- A small light sensor tells a camera when the room is dark. It sits among the camera's own infrared night lights and must see only the room. This part shields it.
- Sensor: round, domed, 3.0 mm across and 4.5 high, standing on a circuit board. It is made for visible light, 440 to 800 nm.
- Camera's face: dark, but passing infrared, with its inner side 5.2 mm above the board and a 2.2 mm hole on the sensor's axis.
- The face is snapped on afterwards and can be prised off again.
- Both ends must stay light-tight with moulding tolerances of a few tenths.
- Temperature -10 to about 80 °C.
- No glue; 50,000 a year.

Stray light would enter at the two ends, so the part must touch both board and face. Some infrared can also cross inside the face itself, where no sleeve stops it; against that the camera relies on the sensor's being made for visible light. A soft sleeve touches both board and face without close tolerances. I press it in black silicone, which blocks light and keeps its spring when warm.

- The sleeve is 5.7 mm long in a gap of 5.2. The face squeezes it by 0.5 mm (`BOOT_SQUEEZE`), about 9 %, at little force. The tolerances need that much: squeezed by only 0.25 mm, it would leave 0.05 mm open to light in a gap 0.3 mm wider. With the gap 0.3 mm either way it is squeezed by 0.2 to 0.8 mm, at most 14 %, which soft silicone bears.
- Its bore is 2.8 mm on a 3.0 mm sensor, so it holds on during assembly. The first 0.3 mm is widened as a lead-in.
- The wall is about 1.1 mm, thick enough to stand straight and stay opaque.
- The front end is bevelled to a lip 0.7 mm wide. It lies wholly outside the 2.2 mm hole and seats more readily than the full wall would.
- The mould parts at the board end, away from that lip.

CAD program (build123d, mm):

```python
"""Sensor boot. Black sleeve from the board to the face, so that the light sensor sees the room and none of the infrared LEDs."""

from build123d import *

LED_BOARD_Z = 23.6
LED_BOARD_T = 1
BOOT_SQUEEZE = 0.5
SENSOR_D = 3
FACE_INSIDE_Z = 29.8
LED_FRONT = LED_BOARD_Z + LED_BOARD_T


def outline(points, plane=Plane.XY):
    """A closed polygon on a plane, facing as the plane does."""
    area = sum(a[0] * b[1] - a[1] * b[0] for a, b in zip(points, points[1:] + points[:1]))
    with BuildSketch(plane) as sketch:
        Polygon(*(points if area > 0 else points[::-1]), align=None)
    return sketch.sketch


def turned(profile, mode=Mode.ADD):
    """A profile of radius and height, revolved about z."""
    return revolve(outline(profile, Plane.XZ), Axis.Z, mode=mode)


top, bore_r = FACE_INSIDE_Z - LED_FRONT + BOOT_SQUEEZE, SENSOR_D / 2 - 0.1
with BuildPart() as boot:
    turned([(bore_r + 0.3, 0), (bore_r + 1.2, 0), (bore_r + 1.1, top - 0.4), (bore_r + 0.7, top), (bore_r, top), (bore_r, 0.3)])

result = boot.part
```
